Payload modules clamp onto the underside of a drone by the 38 mm Arca-Swiss dovetail, and the aircraft needs the male half. Its upper side goes against a 2 mm sheet cradle that has four M3 holes, 18 mm apart across the dovetail and 36 mm along it. The modules' clamps are 50 mm long and come up from below. A module weighs up to 3.5 kg, and at touchdown it pulls with about 470 N. If an officer leaves the clamp slack, the module may slide but must not come off the end. Clamps are opened and closed daily, outdoors. 100 a year.

I follow the usual Arca-Swiss profile: 38 mm at the lower face, 45° flanks and a 30 mm neck. I mill it from 6061 bar, cutting the flanks with a 90° cutter, and anodise it against wear from the clamps. A 1 mm land below the flanks avoids a knife edge.

It is 8 mm high, so the four M3 threads have good depth, and each takes about 118 N at touchdown. A pocket of 24 x 27 mm, 6 mm deep, lightens the middle between them.

The length is 66 mm, to leave room for a threaded hole near each end, 58 mm apart. A cap screw goes into each from below. Between their 5.5 mm heads there are 52.5 mm, so a 50 mm clamp fits and a slack one runs against a head.

The model, in CadQuery:

```python
"""Payload shoe. Arca-Swiss dovetail; the face that the module bears on is at z = 0."""

import cadquery as cq


def all_four(x, y):
    return [(x, y), (-x, y), (-x, -y), (x, -y)]


def both_sides(half):
    """A whole outline from its right half, which runs from the lower face up."""
    return half + [(-x, *rest) for x, *rest in reversed(half)]


SHOE, SHOE_NECK, SHOE_LAND, SHOE_SCREWS = (38, 66, 8), 30, 1, all_four(9, 18)
SHOE_STOPS = [(0, -29), (0, 29)]  # the heads of two safety screws keep a slack clamp from sliding off

SHOE_POCKET = (24, 27, 6)

(width, length, height), flank = SHOE, (SHOE[0] - SHOE_NECK) / 2
pocket = cq.Sketch().rect(*SHOE_POCKET[:2]).vertices().fillet(4.5)

result = (
    cq.Workplane("XZ")
    .polyline(both_sides([(width / 2, 0), (width / 2, SHOE_LAND), (SHOE_NECK / 2, SHOE_LAND + flank), (SHOE_NECK / 2, height)]))
    .close()
    .extrude(length / 2, both=True)
    .faces(">Z").workplane(origin=(0, 0, 0))
    .placeSketch(pocket)
    .cutBlind(-SHOE_POCKET[2])
    .faces(">Z").workplane(origin=(0, 0, 0))
    .pushPoints(SHOE_SCREWS + SHOE_STOPS)
    .hole(3)
)
```
